A driving camera sits at the very front of a tracked robot and must look level ahead, over the hull's nose edge. This part holds it.

- Datum: the nose edge, midway between the two fixing threads.
- Below the edge the front wall falls back at 23° from upright. It has two M4 threads 10 mm apart, 10.5 mm below the edge.
- Behind the edge the top panel rises rearward at 27°.
- Camera: 36 wide, 28 high, 16 deep, 35 g. Two M3 threads lie 24 mm apart on the centreline of its back.
- The camera's lead, 3 mm thick, leaves the middle of its back with the plug already fitted. The plug is too large for a small hole.
- Rain, dust and light knocks.

One piece is made a year, and the camera must be exchangeable with a hex key.

The wall leans and the camera must not, so the part is a strip with a single 23° bend. It is 3 mm 5052, laser cut, bent and powder coated; a one-off needs nothing more.

The lower leg runs 20 mm down the wall and has two 4.5 mm holes for the M4 screws. The upper leg stands 20 mm above the nose edge, with the camera's centre at half its height. That lifts the M3 screw heads, which sit behind the leg, clear of the rising top panel. The strip is 36 mm wide, like the camera, which leaves 4.3 mm of metal outside each 3.4 mm camera hole.

A closed hole for the lead would have to pass the plug. Instead a 6 mm slot runs from the camera's centre out through the top edge, and the lead drops in from above with its plug on.

The part in build123d (millimetres):

```python
"""Nose bracket, drawn in its place on the robot: the front is -y, z is up, and the datum on the nose edge lies at (-45, -399, 204)."""

import math
from build123d import *

FLOOR_Z, ROOF_Z = 44, 279
NOSE, BROW, NAPE = (-399, 204), (-254, ROOF_Z), (56, ROOF_Z)  # corners of the side view, y and z
TAIL, HEEL, CHIN = (372, 223), (335, FLOOR_Z), (-331, FLOOR_Z)
PANELS = {"glacis": (NOSE, BROW), "roof": (BROW, NAPE), "lid": (NAPE, TAIL), "rear": (TAIL, HEEL), "floor": (HEEL, CHIN), "front": (CHIN, NOSE)}
BEND_R = 4
RAIL_SCREW_AT = 10.5
NOSE_CAMERA_X, NOSE_BRACKET_T, NOSE_BRACKET_W, NOSE_BRACKET_LEG, NOSE_BRACKET_PITCH = -45, 3, 36, 20, 10
CAMERA, CAMERA_PITCH, LEAD_WAY = (36, 28, 16), 24, 6
CLEAR = {3: 3.4, 4: 4.5, 5: 5.5, 6: 6.6, 8: 9, 12: 13}


def beside(a, b, t):
    """The line from a to b moved t to its left, as a point and a direction."""
    way = (Vector(b) - Vector(a)).normalized()
    return Vector(a) + Vector(-way.Y, way.X) * t, way


def meet(first, second):
    (p, u), (q, v) = first, second
    return p + u * ((q - p).cross(v).Z / u.cross(v).Z)


def near(sketch, *points):
    return [sketch.vertices().sort_by_distance(p)[0] for p in points]


def folded(plane, points, t, r):
    """Section of a bent sheet: points run along one face, and the metal lies to their left."""
    lines = [beside(a, b, t) for a, b in zip(points, points[1:])]
    other = [lines[0][0], *map(meet, lines, lines[1:]), beside(points[-1], points[-2], -t)[0]]
    with BuildSketch(plane) as sketch:
        Polygon(*points, *other[::-1], align=None)
        for k in range(1, len(points) - 1):
            left = lines[k - 1][1].cross(lines[k][1]).Z > 0
            fillet(near(sketch, Vector(points[k])), r + t * left)
            fillet(near(sketch, other[k]), r + t * (not left))
    return sketch.sketch


def panel(name):
    """Frame on a hull panel's outer face: X across the robot, Y along the side view, Z outward."""
    start, way = beside(*PANELS[name], 0)
    return Plane((0, start.X, start.Y), (1, 0, 0), (0, -way.Y, way.X)).location


def panel_length(name):
    return math.dist(*PANELS[name])


CAMERA_SCREWS = [Pos(way * CAMERA_PITCH / 2, 0) for way in (-1, 1)]
NOSE_BRACKET_SCREWS = [Pos(NOSE_CAMERA_X + way * NOSE_BRACKET_PITCH / 2, panel_length("front") - RAIL_SCREW_AT) for way in (-1, 1)]
NOSE_CAMERA_Z = NOSE[1] + 10
NOSE_CAMERA = Plane((NOSE_CAMERA_X, NOSE[0] - NOSE_BRACKET_T, NOSE_CAMERA_Z), (1, 0, 0), (0, -1, 0)).location


def short_of(corner, toward, by):
    start, way = beside(corner, toward, 0)
    return (start + way * by).X, (start + way * by).Y


NOSE_BRACKET_LINE = [short_of(NOSE, CHIN, NOSE_BRACKET_LEG), NOSE, (NOSE[0], NOSE_CAMERA_Z + 10)]


def lead_slot():
    """Open to the top, so that a camera's lead drops in with its plug on."""
    with BuildSketch(mode=Mode.PRIVATE) as slot:
        SlotCenterPoint((0, CAMERA[1] / 2), (0, 0), LEAD_WAY)
    return slot.sketch


with BuildPart() as bracket:
    extrude(folded(Plane.YZ.offset(NOSE_CAMERA_X), NOSE_BRACKET_LINE, NOSE_BRACKET_T, BEND_R), NOSE_BRACKET_W / 2, both=True)
    with Locations(*[panel("front") * screw for screw in NOSE_BRACKET_SCREWS]):
        Hole(CLEAR[4] / 2, 2 * NOSE_BRACKET_T)
    with Locations(*[NOSE_CAMERA * screw for screw in CAMERA_SCREWS]):
        Hole(CLEAR[3] / 2, 2 * NOSE_BRACKET_T)
    extrude(NOSE_CAMERA * lead_slot(), -NOSE_BRACKET_T, mode=Mode.SUBTRACT)

result = bracket.part
```
